- Carries pump, valves, flowmeter and radar under a drone's tank. Datum: aircraft centre, +y forward, z = 0 at the deck's underside.
- Rear support: 16 mm cross tube under it at y = -118, vertical M4 bolts at x = ±60.
- Front support: 16 mm tube, centre at y = 138, z = 52, horizontal M4 bolts at x = ±24.
- Pump on top (390 g): M4 at x = -85 and -40, y = -196 and -160.
- Below, on M4: flowmeter (±10, -168); valves (±100, -90 and -70); radar (±25, 45).
- The tank's outlet elbow at (0, -25) unscrews downward and sweeps 51 mm as it turns; its hose leads rearward.
- A drain hose is parked near (15, 100), with its end pushed up through the deck.
- Legs, 20 mm in diameter, stand at (±138, ±138).
- Spray and rain; 60 a year.

The rear support lies under the deck, but the front bolts sit 52 mm above its underside. A flat deck with one end folded up reaches both, so a single sheet does without brackets. I use 2 mm 5052, which folds well, cut by laser and anodised.

The tail is 76 mm wide and turns up against the front tube at y = 130. It is 58 mm high, with its bolt holes at 52 mm. The deck widens to 240 mm for the valves and narrows to 200 mm at the back, where it passes the legs with 28 mm to spare on each side.

All fourteen holes in the flat are 4.5 mm. A 62 mm hatch lets the outlet elbow turn and come down, and a slot joins it to the 130 x 50 mm window behind, for the elbow's hose. A window near the front parks the drain hose, and one beside the pump saves weight.

The part in CadQuery (millimetres):

```python
"""Pump deck."""

import cadquery as cq

CLEAR = {3: 3.4, 4: 4.5, 5: 5.5, 6: 6.6, 8: 9}
LEG_XY = 138
LEG_D = 20
CROSS_Z = 202
CROSS_D = 16
SADDLE_WEB = 2
CROSS_OFFSET = (LEG_D + CROSS_D) / 2 + SADDLE_WEB
CROSS_Y = -LEG_XY + CROSS_OFFSET
POLE_Z = 262
SUMP_Y = -25
DECK_T, DECK_FRONT, DECK_WING, DECK_TAIL_W, DECK_BOLT_X, DECK_TAIL_BOLT_X = 2, -212, 120, 76, 60, 24
DECK_Z, DECK_BACK, DECK_HATCH_D = CROSS_Z + CROSS_D / 2, LEG_XY - CROSS_D / 2, 62
DECK_TAIL_H = POLE_Z + 6 - DECK_Z
PUMP_Y = -178
PUMP_FEET = ((-85, -18), (-85, 18), (-40, -18), (-40, 18))
METER_Y = -168
VALVE_X = 100
VALVE_Y = -80
UNIT_PITCH = 20
RADAR_Y = 45
RADAR_PITCH = 50
SIDES = (1, -1)
CORNERS = ((1, 1), (-1, 1), (-1, -1), (1, -1))

DECK_HOLES = [*[(x, PUMP_Y + y) for x, y in PUMP_FEET], *[(s * DECK_BOLT_X, CROSS_Y) for s in SIDES], *[(s * UNIT_PITCH / 2, METER_Y) for s in SIDES],
              *[(a * VALVE_X, VALVE_Y + b * UNIT_PITCH / 2) for a, b in CORNERS], *[(s * RADAR_PITCH / 2, RADAR_Y) for s in SIDES]]


def deck_plate(back):
    half = [(DECK_WING - 20, DECK_FRONT), (DECK_WING - 20, CROSS_Y + 8), (DECK_WING, CROSS_Y + 22), (DECK_WING, VALVE_Y + 20), (DECK_TAIL_W / 2, RADAR_Y - 35), (DECK_TAIL_W / 2, back)]
    plate = (
        cq.Workplane("XY")
        .polyline([*half, *[(-x, y) for x, y in half[::-1]]]).close()
        .extrude(DECK_T)
        .edges("|Z").edges("not >Y").fillet(8)
        .pushPoints(DECK_HOLES).circle(CLEAR[4] / 2).cutBlind(DECK_T)
    )
    for (x, y), (width, height) in (((0, VALVE_Y), (130, 50)), ((0, 90), (44, 40)), ((56, PUMP_Y + 4), (56, 50))):
        window = cq.Workplane("XY", origin=(x, y, 0)).rect(width, height).extrude(DECK_T).edges("|Z").fillet(10)
        plate = plate.cut(window)
    # the outlet, with its strainer, is screwed out through here
    hatch = (
        cq.Workplane("XY")
        .moveTo(0, SUMP_Y).circle(DECK_HATCH_D / 2).extrude(DECK_T)
        .moveTo(0, (SUMP_Y + VALVE_Y) / 2).rect(DECK_HATCH_D, SUMP_Y - VALVE_Y).extrude(DECK_T)
    )
    return plate.cut(hatch)


start = DECK_BACK - 10
bend = 2 * DECK_T  # outer radius of the fold
tail = (
    cq.Workplane("YZ")
    .moveTo(start, 0)
    .lineTo(DECK_BACK - bend, 0)
    .tangentArcPoint((DECK_BACK, bend), relative=False)
    .lineTo(DECK_BACK, DECK_TAIL_H)
    .lineTo(DECK_BACK - DECK_T, DECK_TAIL_H)
    .lineTo(DECK_BACK - DECK_T, bend)
    .tangentArcPoint((DECK_BACK - bend, DECK_T), relative=False)
    .lineTo(start, DECK_T)
    .close()
    .extrude(DECK_TAIL_W / 2, both=True)
)
tail_holes = (
    cq.Workplane("XZ", origin=(0, start, 0))
    .pushPoints([(s * DECK_TAIL_BOLT_X, POLE_Z - DECK_Z) for s in SIDES])
    .circle(CLEAR[4] / 2)
    .extrude(-12)
)

result = deck_plate(start).union(tail).cut(tail_holes)
```
